A driverless truck finds its way by a laser scanner that must stand steady above everything else. The post for it rises from a steel shelf with a 20 mm cable hole and carries a platform 185 mm higher; scanner and plates weigh about 4 kg together, with their centre 86 mm ahead of the post. On the way up it passes through a cover plate and a clamping collar, both bored 28.3 mm, and it has to bring the scanner's 5.5 mm cable from the shelf up to just under the platform, on the side away from the scanner. Indoors, 300 a year.

A tube does both jobs, holding the scanner and hiding its cable. The bores of plate and collar call for 28 mm outside. A wall of 2.5 leaves a 23 mm bore, ample for the cable and wider than the hole in the shelf below.

Stiffness matters more than strength here, because a tilted scanner misses its marks. 4 kg at 86 mm bends the post by 3.4 N m. Over 185 mm that tilts the top by 0.2 mm per metre, far less than levelling has to correct anyway, and the stress is only 3 MPa, or about 6 in the section that the cable hole weakens.

The cable leaves through a 16 mm hole, 16 mm below the top. It goes through the rear wall only, so the front stays whole. The cable bends out over its edges, and sharp ones would chafe it on a moving truck. So both are deburred and rounded by 0.5 mm, the inner one through the open top, before the post is welded in.

I saw the post from S235 tube, which welds readily to shelf, cover plate and platform, drill the one hole, round its edges, and paint it with the finished head.

CAD program (CadQuery, mm):

```python
"""Laser post."""

import cadquery as cq

HEAD_SHELF_Z = 1975
LASER_POST_D = 28
PLATFORM_Z = 2160
CABLE_ROUND = 0.5  # on both edges of the hole that the cable bends out of

height = PLATFORM_Z - HEAD_SHELF_Z
post = cq.Workplane("XY").circle(LASER_POST_D / 2).circle((LASER_POST_D - 5) / 2).extrude(height)
cable_hole = cq.Workplane("YZ", origin=(0, 0, height - 16)).circle(16 / 2).extrude(-LASER_POST_D)
post = post.cut(cable_hole)
post = post.edges("%BSPLINE").fillet(CABLE_ROUND)  # only the hole's edges are neither lines nor circles

result = post
```
